This part joins a guided cylinder to the square bar that carries it.

Datum: the cylinder's underside is z = 0, its centreline x = 0, its rear end y = 0.

- Cylinder: 67 mm wide, 88 mm long. Four M4 screws come down at x = ±11.5, y = 26 and 66, and reach 7.4 mm below z = 0. Sleeves of 9 mm outside diameter stand 2 mm down round the screws at (-11.5, 26) and (11.5, 66).
- Bar: 20 mm square, along y, with its near side at x = -51.5 and its axis at z = -52. M6 bolts come through it at y = 88 and 110. Fixed 8 mm dowels stand 12 mm out at y = 77 and 99.
- A clamp block slides along the bar. Keep everything below z = -24 clear up to y = 60.
- A moving yoke passes 1 mm above z = 0, ahead of the cylinder.

A 1 kN knock along y, 17 mm above z = 0, is the worst load. 2,000 a year, light enough to hold overhead.

The cylinder lies flat and the bar's side stands upright, so the part is an angle. Milling it from a block would start with 650 cm³ to keep about 150. I use stock aluminium angle in 6061-T6, and mill both outer faces square to each other.

The plate is 100 x 100 x 12 mm. It stays at z = 0, under the yoke. The leg is 12 mm thick and reaches down 65 mm. It is cut back to 50 mm of length, from y = 67.5, so the clamp block can pass. An 8.5 mm radius stays in the corner, above the block.

The knock acts 69 mm above the bar's axis. With the push itself, dowels 22 mm apart take 3.2 kN each, which is 33 MPa on the 8 x 12 mm of each H7 hole in the leg. The M6 threads run through the full 12 mm. Two 9 mm H7 seats, 2.1 mm deep, bring every replacement cylinder back to the same place.

The model, in CadQuery:

```python
"""Adapter plate. Drawn where it lies under the housing, its top face at z = 0."""

import cadquery as cq

SINK = 0.25  # countersinks stand this far beyond a thread
LEAD = 0.3  # lead-in of seats and spigots
MOUNT_X = 11.5
MOUNT_YS = (26, 66)
MOUNTS = [(side * MOUNT_X, y) for y in MOUNT_YS for side in (-1, 1)]
SLEEVE_D = 9
SLEEVE_SEAT = 2.1
SLEEVES = [MOUNTS[0], MOUNTS[3]]
CLAMP = 52
PLATE_W, PLATE_L, PLATE_T, PLATE_X, PLATE_Y, PLATE_EDGE, PLATE_CORNER = 100, 100, 12, -51.5, 17.5, 0.5, 1
LEG_H, LEG_L, LEG_R = 65, 50, 8.5  # the plate is an angle whose leg is cut back to pass the clamp
BAR_BOLT_YS = (88, 110)
BAR_PIN_YS = (77, 99)
BAR_PIN_D = 8
BASE_Z = 78  # the plate's top above the clamp block's underside; CARRIER_Z is the bar's axis above the same
CARRIER_Z = CLAMP / 2

front = PLATE_Y + PLATE_L
top = cq.Workplane("XY")
side = cq.Workplane(cq.Plane(origin=(PLATE_X, 0, CARRIER_Z - BASE_Z), xDir=(0, 1, 0), normal=(-1, 0, 0)))

leg = (
    cq.Workplane("YZ")
    .workplane(offset=PLATE_X)
    .moveTo(front, -LEG_H)
    .lineTo(front - LEG_L, -LEG_H)
    .lineTo(front - LEG_L, -PLATE_T - LEG_R)
    .tangentArcPoint((-LEG_R, LEG_R))  # the cutter's radius between leg and plate
    .lineTo(front - LEG_L - LEG_R, 0)
    .lineTo(front, 0)
    .close()
    .extrude(PLATE_T)
)
outline = (
    cq.Workplane("XY")
    .box(PLATE_W, PLATE_L, LEG_H, centered=False)
    .edges("|Z")
    .chamfer(PLATE_CORNER)
    .translate((PLATE_X, PLATE_Y, -LEG_H))
)

plate = (
    cq.Workplane("XY")
    .box(PLATE_W, PLATE_L, PLATE_T, centered=False)
    .translate((PLATE_X, PLATE_Y, -PLATE_T))
    .union(leg)
    .faces(">Z")
    .edges()
    .chamfer(PLATE_EDGE)
    .intersect(outline)
)
plate = (
    plate.copyWorkplane(top)
    .pushPoints(SLEEVES)
    .hole(SLEEVE_D, SLEEVE_SEAT)
    .faces(">Z")
    .edges("%CIRCLE")
    .chamfer(LEAD)
)
plate = plate.copyWorkplane(top).pushPoints(MOUNTS).cskHole(4, 4 + 2 * SINK, 90)  # M4
plate = plate.copyWorkplane(side).pushPoints([(y, 0) for y in BAR_BOLT_YS]).cskHole(6, 6 + 2 * SINK, 90)  # M6 thread
plate = plate.copyWorkplane(side).pushPoints([(y, 0) for y in BAR_PIN_YS]).cskHole(BAR_PIN_D, BAR_PIN_D + 2 * LEAD, 90)

result = plate
```
